Design the plate through which the cables leave a robot's cast turret. It closes an opening in the turret's sloping back and carries four conduit fittings.

Datum: the middle of four M5 threads at 172 × 62 mm, x up the slope. The opening is 142 × 68 mm, its centre at x = 6. The machined flat round it is 190 mm long and reaches from about y = −43 to y = 53, and a 1 mm gasket lies between.

Fittings:
- three straight ones for 16 mm conduit, thread M20 × 1.5, 24 mm across flats;
- one flanged elbow for 29 mm conduit, flange 64 × 60 mm, four M4 screws at 54 × 52 mm, inside 58 × 38 mm. Its conduit leaves down the slope.

Conduits tug lightly as the arm moves. Dust and coolant spray outside. Some of the wires feed 230 V motors, so the plate must be earthed to the turret, whose M5 threads are bare metal. The plate is fitted last, over loose wires. Yearly need: 150.

All the fittings go on one flat piece, so they can be mounted on the bench and slid over the wires together. It is laser-cut from S235, 186 × 86 × 4 mm, then tapped and powder-coated with the threads masked.

The elbow sits at the lower end, at x = −26, y = 11, so its thick conduit leaves without crossing the others. Its window matches the elbow's inside, 58 × 38 mm. The three M20 threads lie higher, at (28, 17), (32, −17) and (62, 0), all over the turret's opening. They are at least 34 mm apart, which keeps the 24 mm hexagons clear of each other.

The 4 mm thickness gives the M4 screws more than five turns. The M20 threads get under three, enough for plastic fittings that are tightened lightly. Four 5.5 mm holes take the M5 screws. The powder coat and the gasket would insulate the plate, so a serrated lock washer goes under each M5 head: it cuts through the coat and earths the plate to the turret through the screw.

The model, in OpenSCAD:

```openscad
// Gland plate.

$fn = 96;

CLEAR_M5 = 5.5;
GLAND_PLATE = [186, 86, 4];
GLAND_PLATE_R = 4;
GLANDS = [[28, 17], [32, -17], [62, 0]];
GLAND_THREAD = 20;
OUTLET_AT = [-26, 11];
OUTLET = [64, 46, 48, 24]; // flanged conduit elbow: long, wide, high, axis above its flange
OUTLET_WINDOW_R = 6;
OUTLET_SCREWS = [54, 52];
OUTLET_THREAD = 4;
eps = 0.01;

function corners(w, h, x = 0, y = 0) =
    [for (s = [[1, 1], [-1, 1], [-1, -1], [1, -1]]) [x + s[0] * w / 2, y + s[1] * h / 2]];

GLAND_SCREWS = corners(GLAND_PLATE[0] - 14, GLAND_PLATE[1] - 24);

module rounded_rectangle(w, h, r) {
    offset(r = r)
        square([w - 2 * r, h - 2 * r], center = true);
}

// A rounded rectangle with holes.
module gland_plate_blank() {
    difference() {
        rounded_rectangle(GLAND_PLATE[0], GLAND_PLATE[1], GLAND_PLATE_R);
        for (p = GLAND_SCREWS)
            translate(p) circle(d = CLEAR_M5);
        translate(OUTLET_AT)
            rounded_rectangle(OUTLET[0] - 6, OUTLET[1] - 8, OUTLET_WINDOW_R);
    }
}

// Threads run right through the plate, at their nominal diameter.
module tapped(spots, m) {
    for (p = spots)
        translate([p[0], p[1], -eps])
            cylinder(d = m, h = GLAND_PLATE[2] + 2 * eps);
}

difference() {
    linear_extrude(height = GLAND_PLATE[2])
        gland_plate_blank();

    // glands
    tapped(GLANDS, GLAND_THREAD);

    // outlet screws
    tapped(corners(OUTLET_SCREWS[0], OUTLET_SCREWS[1], OUTLET_AT[0], OUTLET_AT[1]), OUTLET_THREAD);
}
```
